The knee cuff of a standing trainer is a soft fabric wrap round the leg. It needs a stiff outer backing at the front, which passes the knee's push to the carrying arm.

Measure from the cuff's upright axis and its mid-height. The wrap's outside radius is 85 mm and it is 128 mm high. A curved inner plate lies inside the wrap. It has four 4.2 mm holes, 28° to each side of straight ahead and 30 mm above and below mid-height; 4 mm rivets join everything there.

At the front, a steel hook block 20 mm wide takes the load, from 12 mm below to 27 mm above mid-height. The arm's face is 95 mm ahead of the axis, and backing and hook share the space up to it.

Load: 300 N forward, repeated each step. Hands and clothing touch the edges. 400 a year.

This piece spreads a narrow hook's reaction to four rivets on a curved wrap. It is 2 mm S235 sheet, laser-cut and rolled to an inside radius of 85 mm so that it lies on the fabric. Steel lets the hook be welded straight on, and 8 mm remains for it before the arm.

The worst case is that all the push arrives through the rivets. Each pair takes 150 N, about 30 mm beside the hook: 4.6 N m. Over a section 84 mm high and 2 mm thick (56 mm³) that gives 82 MPa on average. It is higher at the hook's weld, which is only 39 mm high, so that weld needs a fatigue test.

- It spans 80°, which leaves 12° or about 18 mm beyond the rivets.
- It is 84 mm high, 12 mm beyond the rivet rows. The wrap stands out 22 mm above and below, so the leg meets fabric before metal.
- The corners have an 8 mm radius, and the whole shell is powder coated. The laser leaves the sheet's edges square, and powder alone doesn't blunt them for hands and clothing. So they are rounded to 0.5 mm all round, on both faces, before the shell is coated.

The model, in CadQuery:

```python
"""Cuff shell."""

from math import cos, radians, sin
import cadquery as cq

CUFF_R = 85
SHELL_T = 2
SHELL_H = 84
SHELL_ARC = 80
SHELL_EDGE = 0.5  # rounded before coating, for hands and clothing
SHELL_RIVETS = [(angle, z) for angle in (62, 118) for z in (-30, 30)]
RIVET_HOLE = 4.2
FAR = 1000


def polar(r, angle):
    return r * cos(radians(angle)), r * sin(radians(angle))


def rolled(r, t, height, start, end):
    """A strip rolled about z, from one angle to another."""
    return (
        cq.Workplane("XZ")
        .moveTo(r + t / 2, 0)
        .rect(t, height)
        .revolve(end - start, (0, 0, 0), (0, 1, 0))
        .rotate((0, 0, 0), (0, 0, 1), start)
    )


def rivet_holes(piece):
    for angle, z in SHELL_RIVETS:
        plane = cq.Plane(origin=(0, 0, z), xDir=(0, 0, 1), normal=(*polar(1, angle), 0))
        piece = piece.cut(cq.Workplane(plane).circle(RIVET_HOLE / 2).extrude(FAR))
    return piece


r = CUFF_R
height = SHELL_H
arc = SHELL_ARC

piece = rolled(r, SHELL_T, height, 90 - arc / 2, 90 + arc / 2)
piece = (
    piece.edges()
    .filter(lambda e: e.geomType() == "LINE" and abs(e.Length() - SHELL_T) < 0.01)
    .fillet(8)
)
piece = piece.faces().sort(lambda f: f.Area())[-2:].edges().fillet(SHELL_EDGE)  # round the inner and outer faces

result = rivet_holes(piece)
```
